- Purpose: keep the fixed end of a cuff strap from being drawn through its tunnel.
- Strap: webbing 44 wide and 2 thick, lying on a cuff of 82 mm outer radius.
- Tunnel: 46 wide and 4.5 deep, through a block that reaches 29 mm to each side of the cuff's middle line.
- The strap's fixed end reaches 55 mm round the cuff from that line.
- Pull: up to 215 N.
- Sits at the back of the thigh, beside the block on the side toward the other leg, and brushes against clothes.
- Yearly need: 60.

A thick end is the simplest stop: no buckle, no more hard parts behind the thigh. I make the tab 5 mm thick, in fabric, and sew it to the strap's end. Together they are 7 mm, and the tunnel is 4.5 mm deep, so 2.5 mm of the end catches on the block across the whole 44 mm. The pull of 215 N then bears on 110 mm², about 2 MPa.

The tab is as wide as the strap, so one seam runs round both. It is about 28 mm long, from the strap's end up to the side of the block. That gives room for stitching and lets the tab rest against the block, so the strap has almost no slack to take up. The far end is rounded to 17 mm so that clothes slide past it.

The part in OpenSCAD (millimetres):

```openscad
// Thigh strap tab.

$fn = 96;

radius = 75;  // inside of the thigh cuff
CUFF_T = 7;
CUFF_BLOCK_W = 58;
CUFF_TUNNEL = 4.5;
STRAP_W = 44;
STRAP_T = 2;
STRAP_TAB = 26;
TAB_T = 5;

outer = radius + CUFF_T;
tab = (CUFF_BLOCK_W / 2 + STRAP_TAB) / outer * 180 / PI;
mouth = asin((CUFF_BLOCK_W / 2 + STRAP_T) / (outer + CUFF_TUNNEL));

function polar(radius, angle) = radius * [cos(angle), sin(angle)];

function arc(radius, start, end, steps = 32) =
    [for (i = [0 : steps]) polar(radius, start + (end - start) * i / steps)];

// On the strap's fixed end, up to the side of the block.
module tab_section() {
    inside = outer + STRAP_T;
    outside = inside + TAB_T;
    straight = polar(STRAP_T, 270 - mouth);
    polygon(concat(
        arc(outside, 180 - tab, 180 - mouth),
        [polar(outside, 180 - mouth) + straight,
         polar(inside, 180 - mouth) + straight],
        arc(inside, 180 - mouth, 180 - tab)
    ));
}

module round_tip() {
    translate(polar(outer + STRAP_T, 180 - tab))
        rotate([90, 0, 270 - tab + 2])
            linear_extrude(16, center = true)
                difference() {
                    translate([8, 0])
                        square([20, 2 * STRAP_W], center = true);
                    translate([40.5, 0])
                        offset(r = 17) offset(delta = -17)
                            square([80, STRAP_W + 0.2], center = true);
                }
}

difference() {
    linear_extrude(STRAP_W, center = true) tab_section();
    round_tip();
}
```
